A robot's screwdriver slides on a short linear guide, and this part carries that guide on the arm's round tool adapter, 86 mm across. From the adapter's axis, with x along the slide, the adapter offers M5 threads at x ±10, y ±36 and two 4 mm pins at y ±36; the guide rail, 15 mm wide, runs from x -100 to 10 with M3 screws at x -85, -45 and -5, and a spring stop 45 mm wide fills x 20 to 60 with M5 screws at x 40, y ±14. The bit is pressed with up to 50 N on an axis 160 mm above the adapter, every gram counts against a 5 kg payload, and 60 a year are built.

Pressing the bit tilts this part with only 50 × 0.16 = 8 N m, so weight and a flat seat for the rail matter more than strength. I cut it by laser from 8 mm 6061 plate, then drill and slot it on the mill. At 160 by 86 mm it weighs about 270 g.

The outline covers the adapter, runs on under the whole rail and narrows from 86 to 46 mm toward the rail's free end, where nothing needs the width.

One pin gets a close reamed hole. The other gets a slot 1 mm longer than it is wide, toward the axis, so the two fix the angle without fighting over their distance. The four M5 heads sink 3 mm into the plate, which leaves 5 mm under them. Rail and spring stop screw into threads in the plate itself, so no nuts are needed on the adapter's side.

The model, in OpenSCAD:

```openscad
// Tool plate.

$fn = 96;

CLEAR_5 = 5.5;
SLIP = 0.02;
PIN_SLOT = 1;  // where a pilot or a first pin locates a piece, the pin that clocks it has so much radial room
TOOL_PLATE = [-100, 60, 86, 8];
SPRING_BLOCK = [40, 45, 45];
FEED = 20;
RAIL = [110, 15, 10];
RAIL_PITCH = 40;
TOOL_BOLTS = [36, 10];
TOOL_DOWEL = 4;
BLOCK_X = FEED + SPRING_BLOCK[0] / 2;

t = TOOL_PLATE[3];
corner_r = 8;
counterbore = [10, 3];
eps = 0.01;

module drill(d) {
    translate([0, 0, -eps]) cylinder(d = d, h = t + 2 * eps);
}

// Close across the pin, and long toward the axis.
module pin_slot(d) {
    hull()
        for (y = [-PIN_SLOT / 2, PIN_SLOT / 2])
            translate([0, y, 0]) drill(d + 2 * SLIP);
}

module tool_plate_outline() {
    x0 = TOOL_PLATE[0];
    x1 = TOOL_PLATE[1];
    width = TOOL_PLATE[2];
    offset(r = corner_r) offset(delta = -corner_r)
        polygon([
            [x0, -width / 2 + 20], [x0 + 60, -width / 2], [x1, -width / 2],
            [x1, width / 2], [x0 + 60, width / 2], [x0, width / 2 - 20]
        ]);
}

module tool_plate_holes() {
    // adapter
    for (x = [-1, 1] * TOOL_BOLTS[1], y = [-1, 1] * TOOL_BOLTS[0])
        translate([x, y, 0]) {
            drill(CLEAR_5);
            translate([0, 0, t - counterbore[1]])
                cylinder(d = counterbore[0], h = counterbore[1] + eps);
        }

    // dowels
    translate([0, TOOL_BOLTS[0], 0]) drill(TOOL_DOWEL);

    // rail
    for (k = [-1, 0, 1])
        translate([TOOL_PLATE[0] + RAIL[0] / 2 + k * RAIL_PITCH, 0, 0]) drill(3);

    // spring block
    for (y = [-14, 14])
        translate([BLOCK_X, y, 0]) drill(5);
}

difference() {
    linear_extrude(height = t) tool_plate_outline();
    tool_plate_holes();
    translate([0, -TOOL_BOLTS[0], 0]) pin_slot(TOOL_DOWEL);
}
```
